- A sloping control panel lies on a sheet-steel frame that is folded up from the floor of a benchtop instrument. This part holds the frame's upper right corner when a hand leans on the panel with 100 N, square to its face.
- Datum: x from the middle, y back from the case's nose, z up from its underside, in mm.
- Below: a side flange 16 high, inner face at x 103.5, with clearance holes for M3 at y 48 and 73, z 10. The cover slides down close outside it, so nothing may stand out there; the screws enter from outside.
- Above: the frame's back face, leaning back 15°. The panel's M3 screw comes through it at x 87, y 46.5, z 125 and must find its thread here.
- Electronics enter through the frame, out to x 94.5 and up to 8 below that screw, measured along the slope.
- Dry inside the case; 500 a year.

The push has to travel from z 125 down to the flange at z 10. A sheet standing on edge carries it in its own plane, where it is stiff. So the stay is an upright plate of 1.5 mm DC01 steel with one tab folded in behind the frame, laser cut and zinc plated.

About 97 N of the push is horizontal: 97 × 115 = 11 N m at the lower screws. Through their two holes the plate has some 200 mm³, which gives about 56 MPa. The plate is 35 mm wide there and narrows to about 19 mm at the top, as the moment falls.

The tab is 12 mm high. It begins 6 mm below the panel's screw, so it passes 2 mm above the electronics. It touches the frame right up to the fold, so the push enters close beside the plate.

All three holes are 4.2 mm, for press-in M3 nuts: 1.5 mm of sheet would hold only three turns of thread.

The part in build123d (millimetres):

```python
"""Right stay. Takes a push on the panel; the upper panel screw goes into its tab."""

import math
from build123d import *

CLINCH_HOLE = {3: 4.2, 4: 5.4}
WIDTH = 215
SLOPE = 15
COVER_T = 1.5
CHASSIS_T = 2
COVER_PLAY = 0.5  # a side, for two coats of powder and the folds; the cover's sides spring in with 7 N and lie tight
CHASSIS_W = WIDTH - 2 * (COVER_T + COVER_PLAY)
STAY_T, STAY_BEND, STAY_X = 1.5, 1.5, CHASSIS_W / 2 - CHASSIS_T
STAY_SCREW_Y, STAY_SCREW_Z, STAY_MARGIN = (48, 73), 10, 5.5
STAY_TAB_W, STAY_NECK, STAY_HEAD, STAY_CORNER = 12, 8, 24, 3
PANEL_T = 2
PANEL_Y, PANEL_Z = 9, 0.5
PANEL_SCREW_U, PANEL_SCREW_V = 87, (10, 130)
OUT = Vector(0, -math.cos(math.radians(SLOPE)), math.sin(math.radians(SLOPE)))
FRONT_FACE = Plane((0, PANEL_Y, PANEL_Z), x_dir=(1, 0, 0), z_dir=OUT)
FRAME_BACK = FRONT_FACE.offset(-PANEL_T - CHASSIS_T)


def outline(corners):
    """A sketch through corners (x, y), each rounded if it has a third number."""
    with BuildSketch() as sketch:
        Polygon([corner[:2] for corner in corners], align=None)
        for x, y, radius in (corner for corner in corners if len(corner) == 3):
            fillet(sketch.vertices().sort_by_distance((x, y))[0], radius)
    return sketch.face()


def other_side(path, thickness):
    """The far side of a sheet that lies to the left of a path of corners."""
    points = [Vector(*c[:2]) for c in path]
    ways, side = [(b - a).normalized() for a, b in zip(points, points[1:])], []
    for k, point in enumerate(points):
        a, b = ways[max(k - 1, 0)], ways[min(k, len(ways) - 1)]
        moved = point + Vector(-a.Y - b.Y, a.X + b.X) * (thickness / (1 + a.dot(b)))
        side.append((moved.X, moved.Y, *[r - math.copysign(thickness, a.cross(b).Z) for r in path[k][2:]]))
    return side


def sheet_section(path, thickness):
    return outline(path + other_side(path, thickness)[::-1])


bend, middle = STAY_BEND + STAY_T, max(PANEL_SCREW_V)
low, high = middle - STAY_TAB_W / 2, middle + STAY_TAB_W / 2

def behind(v, depth):
    return tuple(FRAME_BACK.from_local_coords((0, v, -depth)))[1:]

with BuildPart() as stay:
    foot = [(y, STAY_SCREW_Z - STAY_MARGIN, STAY_CORNER) for y in (min(STAY_SCREW_Y) - STAY_MARGIN, max(STAY_SCREW_Y) + STAY_MARGIN)]
    head = [(*behind(high, STAY_HEAD), STAY_CORNER), behind(high, bend), behind(low, bend), (*behind(low, STAY_NECK), STAY_CORNER)]
    with BuildSketch(Plane.YZ.offset(STAY_X)):
        add(outline(foot + head))
        with Locations([(y, STAY_SCREW_Z) for y in STAY_SCREW_Y]):
            Circle(CLINCH_HOLE[3] / 2, mode=Mode.SUBTRACT)
    extrude(amount=-STAY_T)
    tab = sheet_section([(STAY_X, -STAY_NECK), (STAY_X, 0, bend), (PANEL_SCREW_U - STAY_MARGIN, 0)], STAY_T)
    extrude(FRAME_BACK.location * Pos(0, middle) * Plane.XZ.location * tab, amount=STAY_TAB_W / 2, both=True)
    with BuildSketch(FRAME_BACK):
        with Locations((PANEL_SCREW_U, middle)):
            Circle(CLINCH_HOLE[3] / 2)
    extrude(amount=-STAY_T, mode=Mode.SUBTRACT)

result = stay.part
```
